A gas-tight nitrogen cabinet on castors needs its right outer wall, which also carries the flowmeter. Heights count from the wall's lower edge, depths from the front panel's face.

- Closes the chamber against floor, roof, front and back. The back's edge ends 570 mm back, the roof's 1,752 mm up, where a cap's wall begins.
- Flowmeter outside: two M12 hollow screws, 310 mm back, 1,568 and 1,686 mm up. Each has a face-sealing O-ring of 13 mm bore.
- Inside, two shelf uprights stand 55 and 390 mm back. A valve bracket 34 mm wide sits 205 mm back, 1,595 to 1,624 mm up.
- Two castors push up with 1,800 N each, through floor channels 80 mm wide.
- At most 10 kg.
- Outside wiped weekly with 70% isopropanol; earthed.
- 300 a year.

This wall has to hold gas, take the castors' load and stay easy to wipe. I make it a flat sheet of 304, laser-cut, without a single fold. The neighbours' edges end flush with it, so every seam runs along an outer edge, where it can be welded and dressed. After that the wall is polished again and passivated.

It measures 570 x 1,751.5 mm, which leaves 0.5 mm below the cap. At 1.21 mm thick it weighs 1.0 m² x 1.21 x 7.9 = 9.5 kg. The next gauge, 1.52 mm, would come to 12 kg and miss the limit. The castors ask little of it: 1,800 N over a channel's width is 1,800 / (80 x 1.21) = 19 MPa.

The only holes are the flowmeter's two, 12.5 mm wide. They pass an M12 screw with 0.25 mm all round and still end inside the O-ring's 13 mm bore, so the ring lies on whole sheet. Uprights and bracket are spot welded, which pierces nothing.

The model, in build123d:

```python
"""Right side. Its outer face lies at x = 0, its lower edge at z = 0 and the front panel's face at y = 30, so y is the depth plus 30."""

from build123d import *

D = 600
H = 1890
T = 1.21
BASE = 94
CAP_H = 44
SEAM = 0.5
RAIL = 30
TOP = H - CAP_H
METER_Y = 340
METER_Z = 1662
PORTS = (0, 118)
PORT_D = 12


def span(x0, x1, y0, y1):
    """The corners of a rectangle."""
    return [(x0, y0), (x1, y0), (x1, y1), (x0, y1)]


def make_left_side():
    with BuildPart() as p:
        with BuildSketch(Plane.YZ):
            Polygon(span(RAIL, D, 0, TOP - SEAM - BASE), align=None)
        extrude(amount=T)
    return p.part


with BuildPart() as p:
    add(make_left_side().mirror(Plane.YZ))
    with BuildSketch(Plane.YZ), Locations([(METER_Y, METER_Z + z - BASE) for z in PORTS]):
        Circle(PORT_D / 2 + 0.25)
    extrude(amount=-T, mode=Mode.SUBTRACT)

result = p.part
```
